- Two coils of opposite sense on neighbouring motor teeth, at 0 and 15 degrees.
- Datum: the motor's axis and the rear steel face of the core.
- Each tooth, over its insulation, is 13.45 mm long and widens from 4.1 mm at 29.65 mm radius to 6.1 mm at 49 mm. Turns may lie out to 47.74 mm.
- The slots open to the bore by 1.9 mm, the only way in. Two coil sides share each slot.
- Both ends leave rearward, parallel to the axis, to 5 mm behind the face: one at 44.9 mm radius and -7.5 degrees, the other at 46.5 mm and 7.5 degrees.
- A circuit board lies 3.2 mm behind the face; the heads must clear it by 0.5 mm.
- The board's carrier goes on from the rear after winding. In every second pair one of its feet, 2.5 mm wide, reaches 2 mm into the slot at -7.5 degrees, from 47.1 mm radius outward; the wire must pass deeper there.
- The pair should give 11 to 12 V peak at 1,000 rpm, at about 0.084 V a turn, with at most 0.85 ohm cold.
- 60,000 pairs a year.

At 0.084 V a turn, 136 turns give 11.4 V, so each tooth takes 68. Copper of 0.4 mm, 0.45 mm over its enamel, passes the 1.9 mm opening in a needle. The pair uses 5.6 m, which has 0.76 ohm.

One unbroken wire winds the first tooth, crosses the slot between them and winds the second the other way, so there is no joint between the two coils. Only the two ends are soldered, at the circuit board.

The first layer has 36 turns from yoke to shoe. The second has 23 and the third 9, piled toward the yoke, where the slot is widest. Seven of these turns cross at a slant, which carries the wire along the tooth with fewer turns. The heads stand 2.4 mm above the steel, 0.8 mm clear of the board. Each end bends near the rear end of its slot and comes out straight at its own radius.

The model, in CadQuery:

```python
"""Wire coil pair. The origin lies on the motor's axis in the middle of the core; the rear steel face is at Z = -FACE, and the first tooth points along +X."""

import math
import cadquery as cq

BORE_D = 58  # 0.5 of air gap to the rotor of 57
SLOT_D = 98  # over the slot bottoms
TEETH = 24
TOOTH_ANGLE = 360 / TEETH
SHEET, SHEETS = 0.35, 37  # sheet gauge
STACK = SHEET * SHEETS
FACE = STACK / 2
NECK_W, ROOT_W = 3.6, 5.6  # the tooth widens to its root, where the slot's stray flux adds at peak current
SHOE_T = 0.65
NECK_AT = BORE_D / 2 + SHOE_T
TAPER = (ROOT_W - NECK_W) / (SLOT_D / 2 - NECK_AT)
COAT = 0.25
WIRE_D = 0.45
FILM = 0.02  # varnish, resin or solder between two pieces
LAY = 0.48  # from wire to wire, and from layer to layer
BOW, BEARS_AT = 0.4, 25  # how much wider a layer bends than the corner under it, and where it bears, in degrees from the flank
COIL_TO = 47.5  # the first turn, at the yoke
COURSES = [(0, 36, 0), (1, 0, 1), (1, 4, 1), (1, 2, 1), (1, 3, 1), (1, 2, 1), (1, 7, 0), (2, 4, 1), (2, 3, 1)]
CROSSING_ANGLE = 14
START_AT, FINISH_AT, TAIL_R = 44.9, 46.5, 0.8
START_DEPTH, CROSSING_DEPTH, FINISH_DEPTH = 3, 1.8, 1  # where the wire turns, inside the slot's rear end
RING_T = 1.2
RING_LEVEL = 3.2
END_LEVEL = RING_LEVEL + RING_T + 0.6


def polar(radius, angle, z=0):
    a = math.radians(angle)
    return cq.Vector(radius * math.cos(a), radius * math.sin(a), z)


def tooth_width(x):
    return NECK_W + TAPER * (x - NECK_AT)


def turn_section(x, layer):
    """A turn's centre line: its half width, its half length and its corner radius. Each layer bears on the corners of the one below."""
    bow = (layer + 1) * BOW
    bend, bears = COAT + FILM + WIRE_D / 2 + layer * LAY + bow, polar(bow, BEARS_AT)
    return tooth_width(x) / 2 + bend - bears.x, FACE + bend - bears.y, bend


def corner(point, radius=TAIL_R, step=0):
    """A bend of the wire: where the straight before it would end, where the straight after it would begin, and its radius."""
    return cq.Vector(point), cq.Vector(point) + cq.Vector(step, 0, 0), radius


def coil_corners():
    """One coil in winding order. Each turn goes straight over the rear; on the front it steps aside by one wire, or crosses at a slant."""
    corners, x, below = [], COIL_TO, 0
    for layer, close, crossing in COURSES:
        way = 1 if layer % 2 else -1
        slant = way * math.tan(math.radians(CROSSING_ANGLE))
        for turn in range(close + crossing):
            (first, rear, rear_bend), (second, front, bend) = turn_section(x, below), turn_section(x, layer)
            pitch, step = (way * LAY, way * LAY / 2) if turn < close else (2 * second * slant / (1 - slant * TAPER / 2), 0)
            third = turn_section(x + pitch, layer)[0]
            corners += [corner((x, first, -rear), rear_bend), corner((x, -second, -rear), rear_bend),
                        corner((x, -second, front), bend, step), corner((x + pitch - step, third, front), bend, step)]
            x, below = x + pitch, layer
    # The last pass stands off the coil, so that the wire can leave along the slot
    (_, before, _), (last, _, bend) = corners[-2:]
    return [*corners[:-1], corner(last + (last - before).normalized() * (LAY / 2), bend)]


def on_next_tooth(point):
    a = math.radians(TOOTH_ANGLE)
    return cq.Vector(
        point.x * math.cos(a) + point.y * math.sin(a),
        point.x * math.sin(a) - point.y * math.cos(a),
        point.z,
    )


def pair_corners():
    """From the start, round the tooth on +X, across the slot to the next tooth, round that the other way, and to the finish."""
    coil, slot = coil_corners(), TOOTH_ANGLE / 2
    flank, last, eye = coil[0][0].y, coil[-1][1], polar(START_AT, -slot)
    enters, crosses, leaves, ends = (depth - FACE for depth in (START_DEPTH, CROSSING_DEPTH, FINISH_DEPTH, -END_LEVEL))
    start = [(eye.x, eye.y, ends), (eye.x, eye.y, enters), (COIL_TO, eye.y, enters), (COIL_TO, -flank, enters)]
    other = on_next_tooth(last)  # the first coil's last pass, as the second tooth sees it
    crossing = [(other.x, other.y, crosses), (COIL_TO, other.y, crosses), (COIL_TO, flank, crosses)]
    finish = [(last.x, last.y, leaves), polar(FINISH_AT, slot, -FACE), polar(FINISH_AT, slot, ends)]
    second = [*map(corner, crossing), *coil, *map(corner, finish)]
    return [*map(corner, start), *coil[2:], *[(on_next_tooth(a), on_next_tooth(b), radius) for a, b, radius in second]]


def pair_straights():
    """The wire's straight runs, each from point to point; between two runs lies a bend."""
    corners = pair_corners()
    ways = [(b[0] - a[1]).normalized() for a, b in zip(corners, corners[1:])]
    points = [corners[0][1]]
    for (arrives, leaves, radius), inward, onward in zip(corners[1:], ways, ways[1:]):
        reach = radius * math.tan(inward.getAngle(onward) / 2)
        points += [arrives - inward * reach, leaves + onward * reach]
    points.append(corners[-1][0])
    return list(zip(points[::2], points[1::2]))


def pair_path():
    """A bend that moves aside is two arcs."""
    runs = pair_straights()
    edges = [cq.Edge.makeLine(*runs[0])]
    for (a, b), (c, d), (arrives, leaves, radius) in zip(runs, runs[1:], pair_corners()[1:]):
        inward, onward, aside = (b - a).normalized(), (d - c).normalized(), (leaves - arrives).Length
        if aside:
            middle = (b + c + (inward - onward) * (math.sqrt(2 * radius**2 + aside**2 / 2) - radius)) * 0.5
            edges.append(cq.Edge.makeTangentArc(b, inward, middle))
            b, inward = middle, edges[-1].tangentAt(1)
        edges += [cq.Edge.makeTangentArc(b, inward, c), cq.Edge.makeLine(c, d)]
    return edges


edges = pair_path()
path = cq.Wire.assembleEdges(edges)
pair = (
    cq.Workplane("XY", origin=edges[0].startPoint().toTuple())
    .circle(WIRE_D / 2)
    .sweep(path, transition="transformed")
)

result = pair
```
